- This is the contact face of a thread depth gauge. It rests on the work round the hole and turns against it with up to 7 N.
- Datum: the contact face, x = 0, pointing into the gauge.
- It fits the tip of an aluminium sleeve of 14.94 mm diameter, whose end lies at x = 1.6. The sleeve has an M12 × 0.75 thread, 8.5 mm deep, with 20 µm of plating.
- Sleeve and bushing are pushed together through a 14.99 mm bore at assembly.
- A gauge thread of 8.01 mm diameter passes through the middle and must not be touched.
- When the sleeve is let go, it stops dead with 0.2 J.
- Surroundings: cutting fluid, chips, machined steel faces.
- Quantity: 1,500 a year.

Rubbing on machined steel in cutting fluid calls for a hard face that doesn't rust, so I take 420 stainless steel, turned from bar, hardened, and ground on the contact face.

The flange is 14.8 mm across, which passes the 14.99 mm bore and covers nearly the whole end of the sleeve. It is 1.6 mm thick. The 9 mm hole leaves 0.49 mm all round the gauge thread.

When the sleeve stops dead, the bushing wants to fly on. A thread holds it positively where a press fit would rely on friction. The thread reaches to 8.6 mm from the face and gives about seven turns. The plating, 20 µm on each flank, takes 4 × 0.02 = 0.08 mm off the pitch diameter in the sleeve. So the bushing's whole thread is cut 0.08 mm smaller, flanks as well as crests, which brings the crests to 11.92 mm. A 10.9 mm relief, 1.3 mm wide, lets the threading tool run out, so the flange seats flat. The wall there is still 0.95 mm.

Each time the gauge is screwed out of the work, friction on the contact face turns the bushing the way it unscrews, and the blows of the sleeve help it along. A loose bushing would falsify the depth reading, so it is screwed in on a dry, pre-applied thread lock, which can still be undone.

The part in FreeCAD (millimetres):

```python
"""Nose bushing."""

import FreeCAD as App
import Part
from FreeCAD import Vector

fine_relief_l = 1.3
thread_under = 0.08  # the whole thread is cut this much smaller in diameter, for the plating in the sleeve's thread
flange_d, flange_l, bushing_hole_d = 14.8, 1.6, 9
bushing_thread_d = 12
bushing_l = 8.6
bushing_relief_d = 10.9
bushing_crest_d = bushing_thread_d - thread_under


def half_section(*points):
    """The outline of a turned piece, from pairs of place on the axis and diameter."""
    corners = [Vector(along, d / 2, 0) for along, d in points]
    return Part.Face(Part.makePolygon(corners + corners[:1]))


bushing = half_section(
    (0, bushing_hole_d), (0, flange_d - 0.4), (0.2, flange_d), (flange_l, flange_d), (flange_l, bushing_relief_d),
    (flange_l + fine_relief_l, bushing_relief_d), (flange_l + fine_relief_l, bushing_crest_d),
    (bushing_l - 0.5, bushing_crest_d), (bushing_l, bushing_crest_d - 1), (bushing_l, bushing_hole_d),
).revolve(Vector(0, 0, 0), Vector(1, 0, 0), 360)

result = bushing
Part.show(result)
```
